- Turns a link's pull into the closing of two claws, in a 150 g combat robot.
- Datum: floor z 0, wheel axle y 0 (rearward plus), middle x 0; mm, slider at rest.
- Runs 3.1 forward and 9.6 back on a rail 3.6 wide, from z 25 to 30.2. A 2 mm spring pin at y −13.5, z 27.1 passes through a slot in the rail. The slot's front end is the front stop: it catches the pin when the claws are wide.
- Claw pins: brass sleeves 3.5 across, z 30.2 to 33.2, under 4.7 mm screw heads. They stand at y −24.5 and wander between 5.3 and 6.6 from the middle.
- The claws' inner ends lie below z 30.2. Round their pivots, at x ±20.9, y −21.3, they rise to z 32 within a radius of 7.2.
- Link: 3.6 thick, centred; M2 × 10 pin at y −9, z 33.6.
- When shut, it lands on a block 10 wide, top z 27.5, front face 9.6 behind y −6.
- Pull: 20 N in use, 75 N at stall. Push at the front stop: 110 N at stall.
- Dusty floor, no grease; 120 a year.

The claw pins travel on arcs while the slider runs straight, so each pin gets a cross slot. The slots are 3.7 mm wide for the 3.5 mm sleeves, in a yoke 3 mm thick. Shallow recesses take the screw heads. The yoke's round ends pass the claws' shoulders with 0.6 mm to spare, so it can't grow longer. The heads clamp the sleeves and leave the yoke free.

Behind the yoke a stem, 10 mm wide and 11 mm long, straddles the rail with 0.15 mm on each side. The spring pin is pressed across it and stops it from lifting. It also meets the front end of the rail's slot when the claws are wide, and so carries the 110 N push. The stem's rear face is what lands on the block, so with empty claws the 75 N ends there and not in the claw pins.

The link sits between two cheeks 4.2 mm apart. One has a sunk seat for the screw's head, and the other takes its thread.

It is printed in PETG upside down on supports, which leaves the sliding faces clean.

The part in FreeCAD (millimetres):

```python
"""Slider."""

import FreeCAD as App
import Part
from FreeCAD import Vector

SIDES = (-1, 1)
SLIP, PLAY = 0.15, 0.3  # round a trapped part; beside a moving one
M2_PILOT = 1.7
M2_CLEAR = 2.3
M2_SINK = 4.2
M25_HEAD = 4.7
PIVOT_L = 10
PIN_D = 2
SLEEVE_SEAT = 3.7
CARRIER_TOP = 25
RAIL_HALF = 1.8
CLAW_PIN = (5.6, -24.5)
CLAW_LOW = CARRIER_TOP
YOKE_HALF, YOKE_W, YOKE_Z, YOKE_SLOT, YOKE_RECESS = 13.1, 11.4, (30.5, 33.5), (5, 8.6), 0.5
STEM_HALF, STEM_Y, SLIDER_PIN, SLIDER_EYE_R = 5, (-17, -6), (-9, 33.6), 3
SLIDER_SEAT = -3.7  # where the head of the link's pin bears
SLIDER_ROD = (-13.5, 27.1)  # it runs in a slot of the rail and holds the slider down
RIGHT = Vector(1, 0, 0)
LEFT = Vector(-1, 0, 0)


def block(xs, ys, zs):
    """A box between two values on each axis."""
    return Part.makeBox(xs[1] - xs[0], ys[1] - ys[0], zs[1] - zs[0], Vector(xs[0], ys[0], zs[0]))


def peg(at, way, d, length):
    """A cylinder from a point along a direction."""
    return Part.makeCylinder(d / 2, length, Vector(*at), way)


def hole(shape, at, way, d, depth, lead_in=0):
    """A hole from a point along a direction, with a chamfer at its mouth."""
    shape = shape.cut(peg(at, way, d, depth))
    if lead_in:
        shape = shape.cut(Part.makeCone(d / 2 + lead_in, d / 2, lead_in, Vector(*at), way))
    return shape


def slot(x, y, zs, centres, width):
    """An upright slot along x, with its length given between the centres of its ends."""
    h, r = centres / 2, width / 2
    z = zs[0]
    a, b = Vector(x - h, y - r, z), Vector(x + h, y - r, z)
    c, d = Vector(x + h, y + r, z), Vector(x - h, y + r, z)
    wire = Part.Wire([
        Part.LineSegment(a, b).toShape(),
        Part.Arc(b, Vector(x + h + r, y, z), c).toShape(),
        Part.LineSegment(c, d).toShape(),
        Part.Arc(d, Vector(x - h - r, y, z), a).toShape(),
    ])
    return Part.Face(wire).extrude(Vector(0, 0, zs[1] - z))


low, top = YOKE_Z
fork = RAIL_HALF + PLAY
slider = slot(0, CLAW_PIN[1], YOKE_Z, 2 * YOKE_HALF - YOKE_W, YOKE_W)

# A stem that straddles the rail, with a fork on top for the link
slider = slider.fuse(block((-STEM_HALF, STEM_HALF), (CLAW_PIN[1], STEM_Y[1]), YOKE_Z))
slider = slider.fuse(block((-STEM_HALF, STEM_HALF), STEM_Y, (CARRIER_TOP + SLIP, low)))
slider = slider.fuse(peg((-STEM_HALF, *SLIDER_PIN), RIGHT, 2 * SLIDER_EYE_R, STEM_HALF + SLIDER_SEAT + PIVOT_L))
slider = slider.removeSplitter()
slider = slider.cut(block((-fork + SLIP, fork - SLIP), STEM_Y, (CLAW_LOW, low)))
slider = slider.cut(block(
    (-fork, fork),
    (SLIDER_PIN[0] - SLIDER_EYE_R - 3 * PLAY, STEM_Y[1] + 1),
    (low - 2 * PLAY, SLIDER_PIN[1] + SLIDER_EYE_R + 1),
))
slider = hole(slider, (-STEM_HALF, *SLIDER_PIN), RIGHT, M2_CLEAR, STEM_HALF)
slider = hole(slider, (SLIDER_SEAT, *SLIDER_PIN), LEFT, M2_SINK, STEM_HALF)
slider = hole(slider, (fork, *SLIDER_PIN), RIGHT, M2_PILOT, STEM_HALF, PLAY)
slider = hole(slider, (-STEM_HALF, *SLIDER_ROD), RIGHT, PIN_D, 2 * STEM_HALF, PLAY)

# A slot for each claw's pin, recessed for its head
for width, depth in ((SLEEVE_SEAT, top - low), (M25_HEAD + 2 * PLAY, YOKE_RECESS)):
    for side in SIDES:
        slider = slider.cut(slot(
            side * sum(YOKE_SLOT) / 2, CLAW_PIN[1], (top - depth, top), YOKE_SLOT[1] - YOKE_SLOT[0], width
        ))

result = slider.removeSplitter()
Part.show(result)
```
